One layer of the iron stack that carries a servo motor's winding and magnetic field. All sizes are from the motor's axis.

- Rotor: eight poles, 64.4 mm across, 0.9 T at the gap, up to 3,000 rpm.
- Winding: twelve coils, each round its own tooth, wound in place by a needle working from the bore. Insulation takes 1.4 mm between iron and copper.
- Frame: aluminium, bored 118 mm, heated for assembly. The stack must stay tight at 100 °C and pass its heat to the frame.
- An M4 set screw comes in from the side, and its tip stands 58 mm from the axis.
- The layers are joined into one stack before winding.
- 360,000 a year, for 6,000 stacks.

Eight poles at 3,000 rpm reverse the field at 200 Hz, so I use 0.5 mm electrical steel to limit eddy currents. At this number a progressive die pays, and a complete ring gets its round bore straight from the tool.

The bore is 65.4 mm, 0.5 mm clear of the rotor. Each tooth is 9.5 mm wide and gathers a 17.1 mm pitch: 0.9 × 17.1/9.5 = 1.6 T at most. The yoke carries half of that flux through at least 5.2 mm, about 1.5 T. Slot mouths of 3 mm let the needle in, and the sloped shoes spread the field over the gap.

The outside is 118.2 mm. The 0.2 mm shrink loses about 0.1 mm at 100 °C and stays tight. Six notches, 4.1 mm wide, stand behind teeth, where the yoke has iron to spare. Five take weld seams below the surface and one takes the set screw.

The part in FreeCAD (millimetres):

```python
"""Stator lamination."""

import math
import FreeCAD as App
import Part
from FreeCAD import Vector

DRAFT = 1.5  # degrees; the default in lean(), not used for this part
STATOR_D, STATOR_BORE, STATOR_SHRINK = 118, 65.4, 0.2  # shrunk in at 170 C; 0.09 is left at 100 C, and 0.04 on the loosest pair
SHEET_T = 0.5
TEETH = 12
TOOTH_W, SHOE, SHOE_SLOPE, YOKE, SLOT_MOUTH = 9.5, 35.5, 35, 52, 3
WELD_NOTCH_W, WELD_NOTCH_DEPTH = 4.1, 1  # holds the weld seam; one takes the set screw


def polar(r, angle):
    return r * math.cos(math.radians(angle)), r * math.sin(math.radians(angle))


def lean(height, angle=DRAFT):
    """How far a wall that leans by that angle moves over that height; here it slopes the shoes."""
    return height * math.tan(math.radians(angle))


HALF_SLOT = math.tan(math.pi / TEETH)


def about_slot(side):
    """Corners beside the tooth on +x, turned so that their slot lies on +x, and mirrored on its far side."""
    c, s = polar(1, -180 / TEETH)
    near = [(u * c - v * s, u * s + v * c) for u, v in side]
    return near + [(side[-1][0] / math.cos(math.pi / TEETH), 0)] + [(u, -v) for u, v in reversed(near)]


def beside_slot(r, gap):
    """How far a wall lies from the tooth's middle, r from the axis, if it leaves that gap to the next tooth's."""
    return r * HALF_SLOT - gap / 2 / math.cos(math.pi / TEETH)


def slot_wall(inset=0.0, slope=SHOE_SLOPE):
    """Shoe, flank and yoke of one slot, that far off the iron, from one edge of its mouth round to the other."""
    t, flank = lean(1, slope), TOOTH_W / 2 + inset
    root = SHOE + inset * (math.hypot(1, t) - t)
    tip = (root + t * (flank - beside_slot(0, SLOT_MOUTH))) / (1 + t * HALF_SLOT)
    return about_slot([(tip, beside_slot(tip, SLOT_MOUTH)), (root, flank), (YOKE - inset, flank)])


def slot_corners(inset=0.0, slope=SHOE_SLOPE):
    """One slot about +x, with its mouth run out into the bore."""
    out = STATOR_BORE / 2 - 2
    return [(out, -SLOT_MOUTH / 2), *slot_wall(inset, slope), (out, SLOT_MOUTH / 2)]


O, Z = Vector(0, 0, 0), Vector(0, 0, 1)

sheet = Part.makeCylinder((STATOR_D + STATOR_SHRINK) / 2, SHEET_T)
bore = Part.makeCylinder(STATOR_BORE / 2, SHEET_T)
bore.rotate(O, Z, 180 / TEETH)  # its seam lies in a slot mouth

corners = [Vector(x, y, 0) for x, y in slot_corners()]
slot = Part.Face(Part.makePolygon(corners + corners[:1])).extrude(Vector(0, 0, SHEET_T))
slots = [slot.rotated(O, Z, (i + 0.5) * 360 / TEETH) for i in range(TEETH)]

notch = Part.makeBox(2 * WELD_NOTCH_DEPTH, WELD_NOTCH_W, SHEET_T,
                     Vector(STATOR_D / 2 - WELD_NOTCH_DEPTH, -WELD_NOTCH_W / 2, 0))
notch = notch.makeFillet(0.25, [e for e in notch.Edges if e.BoundBox.ZLength > SHEET_T / 2])
notches = [notch.rotated(O, Z, i * 720 / TEETH) for i in range(TEETH // 2)]

sheet = sheet.cut([bore] + slots + notches).removeSplitter()

result = sheet
Part.show(result)
```
